Where the lead leaves a motor's cable cover, something has to close the gap against dust and hair. Heights are measured from the motor's flat side, depths inward from the cover's outer face.

- Cable: round, 10 mm across, axis at height 7.
- Outlet in the cover: a half-round top 12.4 mm wide, centred on the cable, with sides that run down to the motor at 1° of draft; wall 2 mm thick.
- Below: a flat gasket whose top lies at height 0.8 once squeezed.
- Behind the wall: a space 18 mm wide, with stop ribs at a depth of 4.2 mm.
- It comes threaded on the lead and is set in place before the cover goes on. It must not slip out through the outlet.
- Pull on the cable is taken elsewhere.
- Oily dust, warm motor; 5,000 a year.

The seal comes from squeeze, so this is a rubber part, compression moulded in NBR, which stands oily dust.

Its arch is 12.8 mm wide for a 12.4 mm outlet, and its bore is 9.6 mm for a 10 mm cable. The wall between them is 1.6 mm when free and has 1.2 mm of room, so it is squeezed by a quarter all round the top and sides.

The foot is flat at height 0.8 and stands on the gasket. The sides flare with the outlet's draft, so the cover slides down over them.

Ears, 16.4 mm wide and up to height 10, lie behind the cover's wall and keep the grommet from slipping out. They are 1.8 mm thick, and the whole piece is 3.8 mm long, a little less than the depth in front of the stop ribs, so the ribs pass behind it as the cover goes on.

CAD program (build123d, mm):

```python
"""Grommet. Fills the cover's outlet and pinches the jacket; its ears lie behind the wall. z = 0 is its inner face."""

import math
from build123d import *

DRAFT = 1
COVER_WALL = 2
GASKET_ROOM = 0.8
CABLE_H = 7
GROMMET_W, GROMMET_L, GROMMET_EAR_W, GROMMET_EAR_H = 12.4, 4, 16.4, 10
GROMMET_OVER, GROMMET_BORE, GROMMET_PLAY = 0.4, 9.6, 0.2  # its wall is squeezed by a quarter


def arch(width, foot, plane):
    """The outlet's outline: a half-round top at the cable's height, and drafted sides down to the height foot."""
    flare = width / 2 + (CABLE_H - foot) * math.tan(math.radians(DRAFT))
    with BuildSketch(plane) as outline:
        with Locations((0, CABLE_H)):
            Circle(width / 2)
        Polygon((-flare, foot), (flare, foot), (width / 2, CABLE_H), (-width / 2, CABLE_H), align=None)
        with Locations((0, foot)):
            Rectangle(width, width, align=(Align.CENTER, Align.MAX), mode=Mode.SUBTRACT)
    return outline.sketch


with BuildPart() as grommet:
    extrude(arch(GROMMET_W + GROMMET_OVER, GASKET_ROOM, Plane.XY), GROMMET_L - GROMMET_PLAY, dir=(0, 0, 1))
    with BuildSketch():
        with Locations((0, GASKET_ROOM)):
            Rectangle(GROMMET_EAR_W, GROMMET_EAR_H - GASKET_ROOM, align=(Align.CENTER, Align.MIN))
    extrude(amount=GROMMET_L - COVER_WALL - GROMMET_PLAY)
    with Locations((0, CABLE_H)):
        Hole(GROMMET_BORE / 2)

result = grommet.part
```
